The top frame of a 2.7 kg six-legged classroom robot. It hangs six legs from servo discs and carries the electronics. Datum: the body's middle, nose toward -x, sizes in mm.
- Leg discs on the underside at (±100, ±40) and (0, ±57), and the same pattern at (-150, 0) for a sensor head: 9 mm centring boss, four M2 holes on a 14.5 mm circle, along x and y, two of them used.
- M3 posts to the lower frame at (±124, 0), (-55, ±48.5) and (65.5, ±46.5).
- M3 board spacers at (-114, ±38) and (76, ±38).
- A radio receiver, 42 x 32, is taped on at (31, 0).
- Six bundles of leads, 5 mm thick, rise through the plate. Two are tied to it at (0, ±31). The battery's two leads, 3.6 mm thick, go down through it near (52, -26).
- Each hip gives up to 1.27 N·m, 30 N sideways and, standing, 15 N upward.
- Raised thighs come close: no more than 17 mm of plate outward of a hip axis.
- Pupils lift the robot by this part. 150 a year.

Every interface lies in one plane, so this is a flat 2 mm aluminium sheet, laser-cut and anodised. At 150 a year no tool pays.

A stalled hip loads its two M2 screws with 1.27 N·m / 14.5 mm = 88 N each, or 22 MPa where a 2 mm screw bears on 2 mm sheet, which aluminium bears easily. The discs' bosses sit in 9.2 mm holes, which centre them.

A middle leg's 15 N upward bends the rail between the posts on either side, 120.5 mm apart. Taken as a plain beam 9 mm wide and 2 mm thick, without the cross rib's help, it sees at most 15 N x 55 mm x 65.5 mm / 120.5 mm = 450 N·mm, or 75 MPa. That is under half the yield strength of 5052-H32 sheet.

The outline runs in 15 mm lobes round the hips and nose and is hollow between them, which keeps metal away from the raised thighs. Six windows save mass and let the leads through. They leave a 36 mm wide spine, enough for the receiver, and 10 mm cross ribs on x = 0, where the two middle bundles are tied.

Hands and leads meet the outline, the windows and the disc holes, so these are chamfered 0.3 mm on both faces. Screw holes stay plain.

The model, in CadQuery:

```python
"""Upper plate."""

import math
import cadquery as cq

SHEET = 2  # all plates
CORNER_X, CORNER_Y, MIDDLE_Y = 100, 40, 57
LEGS = {
    "left front": (-CORNER_X, -CORNER_Y, 225, -2.5, 58.5),
    "left middle": (0, -MIDDLE_Y, 270, -2.5, 57),
    "left rear": (CORNER_X, -CORNER_Y, 315, 2, 59),
    "right front": (-CORNER_X, CORNER_Y, 135, -6, 61),
    "right middle": (0, MIDDLE_Y, 90, 6.5, 66),
    "right rear": (CORNER_X, CORNER_Y, 45, 1, 58),
}
M2_HOLE = 2.2
M3_HOLE = 3.2
DISC_CIRCLE, DISC_PILOT = 14.5, 9.2
LOBE_R, NOSE_X = 15, -150
PIVOTS = [leg[:2] for leg in LEGS.values()] + [(NOSE_X, 0)]  # the nose is ready for a pan servo
BODY_EDGE = [(NOSE_X, 0, LOBE_R), (-154, 51.5, -36), (-CORNER_X, CORNER_Y, LOBE_R), (-81, 70, -20), (-29, 75, -18.5), (0, MIDDLE_Y, LOBE_R),
             (29, 75, -18.5), (81, 69.5, -20), (CORNER_X, CORNER_Y, LOBE_R), (142, 33, -26), (109, 0, 20)]
END_WINDOW = [(73, 12, 4), (88, 28, 2), (100, 24, 14), (107.5, 27, 1.5), (110, 17, 20), (121, 0, 12)]  # corners and their radii
RIB_HALF = 5
UPPER_SPINE = 18
EDGE_BREAK = 0.3  # round the outline, the windows and the discs' pilot holes, on both faces, where hands and leads meet them
POSTS = [(-124, 0), (124, 0), (-55, -48.5), (-55, 48.5), (65.5, -46.5), (65.5, 46.5)]
BOARD_X = -19
BOARD_HOLES = [(i * 95, j * 38) for i in (-1, 1) for j in (-1, 1)]


def polar(length, angle):
    return cq.Vector(length * math.cos(math.radians(angle)), length * math.sin(math.radians(angle)))


def belt(circles):
    """A closed wire that runs clockwise round the circles, straight from one to the next."""
    ends = []
    for (x0, y0, r0), (x1, y1, r1) in zip(circles, circles[1:] + circles[:1]):
        out = polar(1, math.degrees(math.atan2(y1 - y0, x1 - x0) + math.acos((r0 - r1) / math.hypot(x1 - x0, y1 - y0))))
        ends.append((cq.Vector(x0, y0) + out * r0, cq.Vector(x1, y1) + out * r1))
    start = ends[0][0]
    wire = cq.Workplane("XY").moveTo(start.x, start.y)
    for (_, b), (c, _) in zip(ends, ends[1:] + ends[:1]):
        wire = wire.lineTo(b.x, b.y).tangentArcPoint((c.x, c.y), relative=False)
    return wire.close()


def window(corners):
    """A sketch through the corners (x, y, radius), each rounded."""
    points = [corner[:2] for corner in corners]
    sketch = cq.Sketch().polygon(points + points[:1])
    for x, y, radius in corners:
        sketch = sketch.reset().vertices(cq.selectors.NearestToPointSelector((x, y, 0))).fillet(radius)
    return sketch.reset()


def body(spine):
    """The frame that both body plates share: lobes for hips and nose, and six windows."""
    rail = [(RIB_HALF, spine, 3), (RIB_HALF, 42, 6), (13, 49.6, 3)]
    front = [(-x, y, r) for x, y, r in rail + [(78, 40.5, 6), (86, 34, 3), (52 + spine, spine, 4)]]
    rear = rail + [(62, 42.7, 4), (62, spine, 4)]
    end = END_WINDOW + [(x, -y, r) for x, y, r in END_WINDOW[-2::-1]]
    plate = belt(BODY_EDGE + [(x, -y, r) for x, y, r in BODY_EDGE[-2:0:-1]]).extrude(SHEET)
    for way in (1, -1):
        for corners in (
            [(way * x, y, r) for x, y, r in end],
            [(x, way * y, r) for x, y, r in front],
            [(x, way * y, r) for x, y, r in rear],
        ):
            plate = plate.cut(cq.Workplane("XY").placeSketch(window(corners)).extrude(SHEET))
    return plate


disc_screws = [(x + p.x, y + p.y) for x, y in PIVOTS for p in (polar(DISC_CIRCLE / 2, i * 90) for i in range(4))]
board_screws = [(BOARD_X + x, y) for x, y in BOARD_HOLES]

# the screw holes come after the chamfer and stay plain
result = (
    body(UPPER_SPINE)
    .pushPoints(PIVOTS)
    .circle(DISC_PILOT / 2)
    .cutThruAll()
    .faces("|Z")
    .edges()
    .chamfer(EDGE_BREAK)
    .pushPoints(disc_screws)
    .circle(M2_HOLE / 2)
    .cutThruAll()
    .pushPoints(POSTS + board_screws)
    .circle(M3_HOLE / 2)
    .cutThruAll()
)
```
